- Joins the tail fin's drive to the rear wall of a robot's plastic box.
- Datum: that wall's centre line, 20 below its top edge. Sizes are across and up.
- Threads in the wall: M4 at −18 and +40 across, ±15 up.
- The drive's foot lies 6 mm off the wall and has M4 threads at +8 across, ±8 up.
- A cable gland with a 14 mm head seals on the wall itself at +54 across, level with the datum.
- A lug stands out of the wall from +71 across.
- Load: 4.9 N m about the fin's shaft, if the fin is blocked. The shaft lies across the robot, 48 mm behind the wall, and the fin is stiff to 110 mm behind the shaft.
- Works flooded, in chlorinated water.
- Five a year.

Nothing has to stand out of this plate, so it is cut flat by laser from 6 mm 6061. Its screw holes are then drilled and countersunk in a jig. The thickness fills the space between wall and drive foot.

Held at its stiff end, the fin is pushed with 4,900 / 110 = 44.5 N, which makes 44.5 × (110 + 48) = 7,030 N mm at the wall. Held halfway, it is 89 N and 89 × (55 + 48) = 9,170 N mm. The wall screws, 30 mm apart in height, then see 7,030 / 30 / 2 = 117 N and 9,170 / 30 / 2 = 153 N each. They stand on both sides of the drive foot, so it can't rock the plate sideways.

The plate runs from −26 to +70 mm across, which stops 1 mm short of the lug, and is 42 mm high. A 16 mm hole lets the gland's head reach the wall. Wall screws are countersunk from the rear and the foot's screws from the front, so both faces lie flat.

There is also a 12 × 15 mm opening and a round notch in the lower edge. Anodising protects the plate in pool water.

CAD program (CadQuery, mm):

```python
"""Caudal plate. Carries the caudal drive; y = 0 lies on the box."""

import cadquery as cq

PLATE_T = 6
PLATE_H = 42
FOOT_HOLES = [(8, -8), (8, 8)]  # x, z
PLATE_SCREW_Z = 15
GLAND_Y = 54
GLAND_HOLE = 16
STERN_PLATE_X, STERN_SCREW_X = (-26, 70), (-18, 40)
CLEAR = {3: 3.4, 4: 4.5, 8: 8.2}  # clearance holes
SINK_D = 9  # countersink for ISO 10642 M4
AFT = cq.Workplane("ZX", origin=(0, PLATE_T, 0))
FORE = cq.Workplane("XZ")

window = (
    cq.Workplane("XZ", origin=(-10, 0, 0))
    .rect(12, 15)
    .extrude(-PLATE_T)
    .edges("|Y")
    .fillet(3)
)

plate = (
    cq.Workplane("XZ", origin=(sum(STERN_PLATE_X) / 2, 0, 0))
    .rect(STERN_PLATE_X[1] - STERN_PLATE_X[0], PLATE_H)
    .extrude(-PLATE_T)
    .edges("|Y")
    .fillet(5)
    .cut(window)
    .copyWorkplane(FORE)
    .moveTo(GLAND_Y, 0)
    .circle(GLAND_HOLE / 2)
    .moveTo(26, -PLATE_H / 2 - 3)
    .circle(8)
    .cutThruAll()
    .copyWorkplane(AFT)
    .pushPoints([(k * PLATE_SCREW_Z, x) for x in STERN_SCREW_X for k in (-1, 1)])
    .cskHole(CLEAR[4], SINK_D, 90)
    .copyWorkplane(FORE)
    .pushPoints(FOOT_HOLES)
    .cskHole(CLEAR[4], SINK_D, 90)
)

result = plate
```
